Air must not leak past a 6 mm vacuum tube, true within 0.1 mm, where it enters a metal port at 60 kPa below atmosphere. The ring that seals it sits in a 9 mm bore, in a room 2.3 mm long from a flat step at the bottom to a fixed ring with a 6.4 mm hole at the top; the tube is pushed through from the top, pulled out and pushed in again many times by hand, and may bring light oil with it. Yearly need: 50,000.

The gap between tube and bore is (9 − 6) / 2 = 1.5 mm. A plain round ring would fill it, but can roll and twist as the tube slides through. I use a flat body 2 mm wide, which has only 0.3 mm of end play and so stays upright, with a narrow rib inside and a bead outside.

Rib and bead measure 5.6 and 9.4 mm across, 1.9 mm from tip to tip. Squeezed into 1.5 mm that is 21 percent, and 18 to 24 percent over the tube's tolerance. The body, 6.8 to 8.6 mm, touches neither tube nor bore, so only the rib's rounded tip rubs on the tube and the push stays light.

Nitrile takes the oil. Compression moulding suits a small solid ring, and the mould parts near the ends of the body, which keeps flash off both sealing tips.

The model, in build123d:

```python
"""Tube seal."""

from build123d import *

BREAK = 0.2  # broken edges
LEAD_IN = 0.3
SEAL_W, SEAL_ID, SEAL_OD = 2, 6.8, 8.6
RIB_D, RIB_ROOT_W, RIB_TIP_W = 5.6, 1.1, 0.4  # squeezed 21 % between tube and bore
BEAD_D, BEAD_ROOT_W, BEAD_TIP_W = 9.4, 0.9, 0.4


def section(corners):
    """A half section in the XZ plane from corners (diameter, height) or (diameter, height, fillet radius)."""
    with BuildSketch(Plane.XZ) as sketch:
        Polygon(*[(d / 2, z) for d, z, *_ in corners], align=None)
        for d, z, radius in (corner for corner in corners if len(corner) == 3):
            fillet(sketch.vertices().sort_by_distance((d / 2, z, 0))[0], radius)
    return sketch.sketch


middle = SEAL_W / 2
with BuildPart() as seal:
    revolve(section([(SEAL_ID, 0, BREAK), (SEAL_OD, 0, BREAK), (SEAL_OD, SEAL_W, BREAK), (SEAL_ID, SEAL_W, BREAK)]), Axis.Z)
    # The rib bears on the tube, the bead on the bore
    for root_d, root_w, tip_d, tip_w in ((SEAL_ID, RIB_ROOT_W, RIB_D, RIB_TIP_W), (SEAL_OD, BEAD_ROOT_W, BEAD_D, BEAD_TIP_W)):
        revolve(section([
            (root_d, middle - root_w / 2), (tip_d, middle - tip_w / 2, LEAD_IN), (tip_d, middle + tip_w / 2, LEAD_IN), (root_d, middle + root_w / 2),
        ]), Axis.Z)

result = seal.part
```
